An infrared receiver inside a drone's sensor head looks straight up, but the echoes it must catch arrive level, from every side. Design the piece on the roof that brings them down to it.

The roof is 1 mm thick with a 5.06 mm round hole, half in the head's front shell and half in its back shell. From this joint the roof falls 0.7° to the front and 3.3° to the rear. Taking the inner face of the roof on the hole's axis as datum, the receiver's lens tops out 3.4 mm below. The light is 940 nm; visible light should be kept out.

The piece slides from the rear into the front shell's half of the hole before the head is closed, and must not pull out through the roof. Keep it less than 5 mm above the roof's outer face, since the craft has to pack small. It will be handled and knocked. 200,000 a year.

A mirror would need coating and mounting, so I let the material itself reflect. In the knob's top is a conical pit of 90°, 1.5 mm across and 0.75 mm deep. A level ray meets its wall at 45°. Polycarbonate reflects totally beyond about 40°, so the ray turns straight down.

A narrow neck lifts the pit above the dome, where level light reaches it from all round. Below, a 2.6 mm rod guides the light to 0.2 mm above the receiver's lens.

The body is 5 mm across for the 5.06 mm hole. A 6 mm flange underneath stops it from pulling out and gives the adhesive a face. The top stands about 2.4 mm above the roof.

The flange lies 0.25 mm under the roof on the hole's axis. At its rear edge, 3 mm back, the roof has fallen 0.17 mm: a flange only 0.15 mm down would foul the back shell there by 0.02 mm, and this one clears it by 0.08 mm. The gluing jig holds the knob at this height until the adhesive sets, because a knob pushed up against the front shell would still meet the back one.

Polycarbonate stands knocks and can be dyed black yet stay clear to infrared. It is moulded in one shot, parted under the flange, with pit, neck and rod polished in the tool, since the light enters through the neck's wall.

The model, in build123d:

```python
"""Receiver knob. A light guide: the polished pit in its top turns level echoes down the rod, which ends just over the receiver's lens.
Z points up from a level 0.15 mm below the roof's inner face on the hole's axis. The flange's upper face lies 0.1 mm lower still, to clear the roof where it falls to the rear."""

from build123d import *

WALL = 1.0
HEAD_CREASE = (0, 15, 7.2, 6.3)
KNOB = 5
IR_BOARD_AT = (0, -4.2, 3.9)
IR_THICK = 1.0
RECEIVER_HEIGHT = 5.1
KNOB_FOOT, KNOB_ROD, KNOB_PIT = HEAD_CREASE[3] - WALL - 0.15, 2.6, (1.5, 0.75)  # the pit is a cone of 90 degrees, so that it reflects level rays totally

r, rod, (pit, deep), top = KNOB / 2, KNOB_ROD / 2, KNOB_PIT, 3.5
end = IR_BOARD_AT[1] + IR_THICK + RECEIVER_HEIGHT + 0.2 - KNOB_FOOT
with BuildPart() as knob:
    with BuildSketch(Plane.XZ):
        with BuildLine():
            Polyline((1.1, 2.7), (1, top), (pit / 2, top), (0, top - deep), (0, end), (rod - 0.05, end), (rod, -WALL), (r + 0.5, -WALL), (r + 0.5, -0.1), (r, -0.1), (r, 1.7), (r - 0.35, 1.7))
            ThreePointArc((r - 0.35, 1.7), (1.8, 2.35), (1.1, 2.7))
        make_face()
    revolve(axis=Axis.Z)
    # four dimples in the dome
    with BuildSketch(Plane.XY.offset(2)):
        with PolarLocations(1.75, 4, start_angle=45):
            Circle(0.5)
    extrude(amount=1, mode=Mode.SUBTRACT)

result = knob.part
```
